One tyre drives a toy creature over tables and hard floors; the far end of the creature just slides. It turns at 105 rpm and should give at least 0.2 m/s.

Its rim is ABS, 30.4 mm across and 20 mm wide, with a raised step in the middle, 32 mm across and 16.4 wide. Measured from the rim's centre, the nearest pieces stand 16 mm to each side and 24 mm behind the axle.

The creature weighs 360 g, part of it on this tyre. The drive gives 0.05 N m while running and 0.13 N m if it is held. A child of eight fits the tyre by hand, and takes it off again. We make 200,000 toys a year, with one tyre in each.

Grip under a light load comes first, so the tyre is natural rubber. It is compression moulded: two jaws form the tread, and the soft tyre is stripped off its cores.

At 43 mm across it runs at pi x 0.043 x 105 / 60 = 0.24 m/s and clears the piece behind by 2.5 mm. It is 22 mm wide, 5 mm free on each side.

The section is hollow with a wall of about 2.6 mm, so that it gives a little and lays more tread on the floor. Two beads, 29.6 mm across, stretch 0.8 mm onto the rim: 2.7%, and 8% while one passes the step, which a child's fingers can do. They sit outside the rim's step with 0.2 mm of play, so the tyre can't walk sideways. Whether they also hold 0.13 N m without creeping round is to be tested.

Four shallow grooves and 36 notches on each shoulder make the tread.

The model, in build123d:

```python
"""Tyre. A hollow section whose beads sit on the rim, with four grooves and a row of notches on each shoulder."""

from build123d import *

RIM_D = 30.4
TYRE_D, TYRE_W, TYRE_WALL = 43.2, 22, 2.6
BEAD_D = RIM_D - 0.8  # stretched onto the rim


def turned(points, axis=Axis.Z):
    """A round body from (radius, height) points."""
    with BuildPart(mode=Mode.PRIVATE) as body:
        with BuildSketch(Plane.XZ):
            Polygon(*(points if axis == Axis.Z else [p[::-1] for p in points]), align=None)
        revolve(axis=axis)
    return body.part


r, half, seat, w = TYRE_D / 2, TYRE_W / 2, BEAD_D / 2, TYRE_WALL
tread = [p for z in (6.3, 2.3) for p in ((r - z / 25, z + 0.55), (r - 0.9, z + 0.3), (r - 0.9, z - 0.3), (r - z / 25, z - 0.55))]
section = [(r - w, half - w - 1), (r - w - 1, half - w), (seat, half - w), (seat, half - 1), (seat + 1.2, half), (r - 2.6, half), (r - 1.2, half - 0.7), (r - 0.5, half - 2.2), *tread]
with BuildPart() as piece:
    add(turned(section + [(a, -z) for a, z in section[::-1]]))
    for way in (1, -1):
        with Locations((0, 0, way * (half - 0.8))):
            with PolarLocations(r - 0.3, 36):
                Box(1.6, 1, 3.6, mode=Mode.SUBTRACT)

result = piece.part
```
